- Top cross member of an open frame over a research car's electronics; one in front, one behind, the same piece.
- It fits between posts 40 square that stand 1,006 apart, flush with their tops. Datum: its middle.
- On top: two 40 x 40 slotted rails cross it at 123 to each side. Each has an M6 slot nut in its underside, reached only from below.
- Two shelves lie on its ends, with M5 screws at 345 and 480 to each side.
- Under the rear one hang two stop switches, each on two M5 screws 84 apart, centred 415 to each side.
- Load: 220 N down at each rail in a 3 g shock.
- Rain. 40 a year.

The beam is a plain span with many fixings, so a sawn square tube does it: 40 x 40 x 2 mm, S235, welded between the posts and powder-coated with them. It matches the posts, so the faces run flush.

Each rail's 220 N acts 380 mm from a post: 84 N m, about 30 MPa at the drilled section, with roughly half a millimetre of sag.

A 2 mm wall holds only two and a half turns of an M5 thread. Shelf and switch screws therefore get 7 mm holes for rivet nuts.

The rails are screwed from below. A 15 mm hole in the lower wall lets the screw and key in, and a 6.6 mm hole in the upper wall seats the head. The screw clamps one wall and cannot crush the tube.

Both beams are drilled alike. In front no switches hang, and their holes drain the tube.

CAD program (CadQuery, mm):

```python
"""Cage beam."""

import cadquery as cq

CLEAR = {3: 3.4, 4: 4.5, 5: 5.5, 6: 6.6, 8: 9, 10: 11, 12: 13}  # ISO 273 clearance holes
RIVET_HOLE = {5: 7, 6: 9, 8: 11}
BAY_X = 503
POST = 40
POST_WALL = 2
KEY_HOLE = 15
SHELF_SCREWS = (345, 480)
STOP_X = 415
STOP_SCREWS = 84
MAST_X = 123


def level(z):
    return cq.Workplane("XY", origin=(0, 0, z))


def box_tube(w, h, wall, r, x0, x1):
    """A length of hollow section along x, w wide and h high."""
    length, middle = x1 - x0, ((x0 + x1) / 2, 0, 0)
    bore = (
        cq.Workplane("XY", origin=middle)
        .box(length, w - 2 * wall, h - 2 * wall)
        .edges("|X")
        .fillet(max(r - wall, 0.5))
    )
    return cq.Workplane("XY", origin=middle).box(length, w, h).edges("|X").fillet(r).cut(bore)


def make_cage_beam():
    return (
        box_tube(POST, POST, POST_WALL, 2 * POST_WALL, -BAY_X, BAY_X)
        .copyWorkplane(level(POST / 2))
        .pushPoints([(s * x, 0) for s in (1, -1) for x in SHELF_SCREWS])
        .circle(RIVET_HOLE[5] / 2)
        .cutBlind(-POST_WALL)
        .copyWorkplane(level(0))
        .pushPoints([(-MAST_X, 0), (MAST_X, 0)])
        .circle(CLEAR[6] / 2)
        .cutBlind(POST)
        .copyWorkplane(level(0))
        .pushPoints([(-MAST_X, 0), (MAST_X, 0)])
        .circle(KEY_HOLE / 2)
        .cutBlind(-POST)
        .copyWorkplane(level(-POST / 2))
        .pushPoints([(s * STOP_X + t * STOP_SCREWS / 2, 0) for s in (1, -1) for t in (1, -1)])
        .circle(RIVET_HOLE[5] / 2)
        .cutBlind(POST_WALL)  # in the front beam they are its drains
    )


result = make_cage_beam()
```
